Design the adjustable strap at the front of an exoskeleton's waist belt, worn by a diver in gloves. It joins the left belt plate to a buckle with a ladder lock.

All distances are from the buckle's middle, along the belt:
- ladder-lock rung, 4 mm thick, from 13.2 to 20 mm
- buckle's end bar, 4 mm round, at 25.8 mm
- belt plate's bar, 4 mm thick with round edges, from 68 to 78 mm
- slots 39 mm long at all three

From this setting the wearer must be able to draw the belt in by 30 mm and let it out by 50 mm, without tools. The plate sees a rope pull of 100 N, at most 200 N. One strap per suit, ten suits a year, used in sea water.

The strap needs one permanent end and one that slides, so it is a single length of webbing, 38 mm wide for the 39 mm slots and 1.5 mm thick.

At the plate it goes round the bar and is bar-tacked to itself behind. At the buckle it passes behind the end bar, round the rung and back out between itself and the end bar. Tension then presses one layer on the other, and the lock holds.

About 75 mm of tail comes out of the lock. That covers the 50 mm to be let out and still leaves an end to pull. The tail is folded forward on itself so that it does not trail. Drawing in is limited by the sewn lap, whose end lies at 49 mm and can travel behind the buckle as far as the rung's inner edge, nearly 40 mm along the strap.

The ends are sealed and the bends heat-set over a form.

A plain tail end would slip out of the lock once the belt is let out by about 75 mm, and the belt would open. So the tail's end is turned over twice by 15 mm and sewn down, after the strap is threaded through the buckle. That end is 4.5 mm thick and does not pass the 3.8 mm between rung and end bar. It reaches the end bar after about 75 - 15 = 60 mm, so the 50 mm can still be let out.

The model, in FreeCAD:

```python
"""Adjusting belt."""

import math
import FreeCAD as App
import Part
from FreeCAD import Vector

Z = Vector(0, 0, 1)


def rounded_path(points):
    """Straights and arcs through (x, y) or (x, y, corner radius)."""
    spots, edges, stops = [Vector(p[0], p[1], 0) for p in points], [], []
    for k, row in enumerate(points):
        here = spots[k]
        if len(row) < 3:
            stops.append((here, None, here))
            continue
        a, b = ((other - here).normalize() for other in (spots[k - 1], spots[(k + 1) % len(spots)]))
        half = a.getAngle(b) / 2
        leg = row[2] / math.tan(half)
        stops.append((here + a * leg, here + (a + b).normalize() * (row[2] / math.sin(half) - row[2]), here + b * leg))
    for k, (start, middle, end) in enumerate(stops):
        if middle is not None:
            edges.append(Part.Arc(start, middle, end).toShape())
        following = stops[(k + 1) % len(stops)][0]
        if (following - end).Length > 1e-6:
            edges.append(Part.LineSegment(end, following).toShape())
    return Part.Wire(edges)


def prism(points, start, end):
    """An outline in XY, extruded from start to end along Z."""
    outline = Part.Face(rounded_path(points)).translated(Z * start)
    return outline.extrude(Z * (end - start))


def beside(points, distance):
    """The same path, so far to its left."""
    spots, out = [Vector(p[0], p[1], 0) for p in points], []
    lefts = [Z.cross((b - a).normalize()) for a, b in zip(spots, spots[1:])]
    for k, row in enumerate(points):
        a, b = lefts[max(k - 1, 0)], lefts[min(k, len(lefts) - 1)]
        spot = spots[k] + (a + b) * (distance / (1 + a.dot(b)))
        out.append((spot.x, spot.y, *(r - distance * math.copysign(1, a.cross(b).z) for r in row[2:])))
    return out


def strip(points, thickness, start, end):
    """Bent sheet or webbing along its middle line."""
    return prism(beside(points, thickness / 2) + beside(points, -thickness / 2)[::-1], start, end)


BELT_W = 38
WEB_T = 1.5
FRONT_BAR_X = 76
WEB_BAR_D = 4
BUCKLE_L = 56


def make_adjusting_belt():
    """Bar-tacked round the left front plate's bar; it runs through the buckle's ladder lock, and its tail lies folded in front. It draws in 40 and lets out 60,
    where the tail's thick end stops at the lock."""
    r, ply = (WEB_BAR_D + WEB_T) / 2, WEB_T + 0.1
    far, lap, near, rung = FRONT_BAR_X + r, ply - r, 0.2 * BUCKLE_L + 2 - WEB_T / 2, BUCKLE_L / 2 - 8 + WEB_T / 2
    fixed = [(49, lap), (59, lap, 4), (66, r, 4), (far, r, r), (far, -r, r), (42, -r, 4), (31, r + ply, 4 + ply)]
    ladder = [(near, r + ply, r - 0.1), (near, -r, r - 0.1), (rung, -r, r - 0.1), (rung + 1, r, r - 0.1)]
    front, end, hem = 0.8 - 3 * r - ply, 29, 15
    tail = [(30.5, r, 4), (41.5, -r - ply, 4 + ply), (65, -r - ply, r - 0.4), (65, front, r - 0.4)]
    # Turned over twice and sewn down once the strap is in the buckle: three layers do not pass the lock
    stop = [(end, front, ply), (end, front - 2 * ply, ply), (end + hem, front - 2 * ply, ply / 2), (end + hem, front - ply, ply / 2), (end + 2, front - ply)]
    belt = strip(fixed + ladder + tail + stop, WEB_T, -BELT_W / 2, BELT_W / 2)
    return belt.removeSplitter()


result = make_adjusting_belt()
Part.show(result)
```
